Two round connectors bring power and data into the base of an outdoor surveying instrument. Design the part that carries them and closes their wiring box. Positions are from the middle of the box's face.

- Connectors at 8.5 mm left and right. Each has an M8 × 0.5 body with a flat 3.5 mm from its centre, facing up, an 11 mm flange in front, and 5.5 mm of thread behind it for a 2 mm nut.
- The connectors must not turn while their nuts are tightened.
- The box's face is 42 × 19 mm. In it lies a recess, 40 × 17 mm and 0.8 mm deep, for a 1.2 mm foam gasket, and a wiring opening of 29 × 12.2 mm.
- Pilot holes for 2.9 mm tapping screws stand at 17.5 mm left and right.
- A snagged lead pulls with 50 N.
- Rain and dust; 500 a year.

Everything here is flat, so a laser-cut sheet does the job without tooling. Aluminium 5052-H32 stands the weather and is stiff enough to press the foam evenly.

The plate covers the whole face, 42 × 19 mm. It therefore rests on the rim round the recess, which stops the foam at 0.8 mm, squeezed by a third. Each connector has a D-shaped hole, 8.1 mm across with its flat at 3.6 mm, so the body cannot turn. The foam does not seal the gap round the body, so sealant goes under each 11 mm flange before its nut is tightened.

Thickness is 2 mm. With the 2 mm nut that uses 4 of the 5.5 mm of thread. A 50 N pull on one connector, 9 mm from its screw on a 35 mm span, gives 334 N mm. Across the hole 11.35 mm of width remain, so the stress is about 44 MPa, well under the alloy's yield. Two 3.2 mm holes take the screws.

The model, in build123d:

```python
"""Socket plate."""

from build123d import *

CUT = Mode.SUBTRACT
SOCKET_PITCH = 17
SOCKET_THREAD = (8, 0.5)
SOCKET_FLAT = 3.5
SOCKET_PLATE = (42, 19, 2)
SOCKET_PLATE_SCREWS = [(-17.5, 0), (17.5, 0)]


def oblong(width, height, radius=0.0, at=(0, 0)):
    with BuildSketch() as sketch, Locations(at):
        RectangleRounded(width, height, radius) if radius else Rectangle(width, height)
    return sketch.sketch


def prism(sketch, z0, z1, plane=Plane.XY, taper=0.0, mode=Mode.ADD):
    """Extrudes from z0 to z1; with a taper it narrows toward z1."""
    if z1 < z0 and taper:
        plane, sketch, z0, z1 = Plane(plane.origin, plane.x_dir, -plane.z_dir), sketch.mirror(Plane.XZ), -z0, -z1
    for face in (plane.offset(z0) * sketch).faces():
        face = face if face.normal_at().dot(plane.z_dir) > 0 else -face
        extrude(face, z1 - z0, taper=taper, mode=mode)


def pierced(sketch, *holes):
    """The sketch less round holes, given as (points, diameter)."""
    with BuildSketch() as result:
        add(sketch)
        for points, d in holes:
            with Locations(*points):
                Circle(d / 2, mode=CUT)
    return result.sketch


def d_outline(d, flat):
    """A circle with a flat toward +y."""
    with BuildSketch() as sketch:
        Circle(d / 2)
        add(oblong(d, d, at=(0, flat + d / 2)), mode=CUT)
    return sketch.sketch


SOCKETS = [(-SOCKET_PITCH / 2, 0), (SOCKET_PITCH / 2, 0)]


def socket_plate_outline():
    with BuildSketch() as sketch:
        add(pierced(oblong(*SOCKET_PLATE[:2], 1.5), (SOCKET_PLATE_SCREWS, 3.2)))
        add([Pos(at) * d_outline(SOCKET_THREAD[0] + 0.1, SOCKET_FLAT + 0.1) for at in SOCKETS], mode=CUT)
    return sketch.sketch


sketch = socket_plate_outline()
thickness = SOCKET_PLATE[2]

with BuildPart() as part:
    prism(sketch, 0, thickness)

result = part.part
```
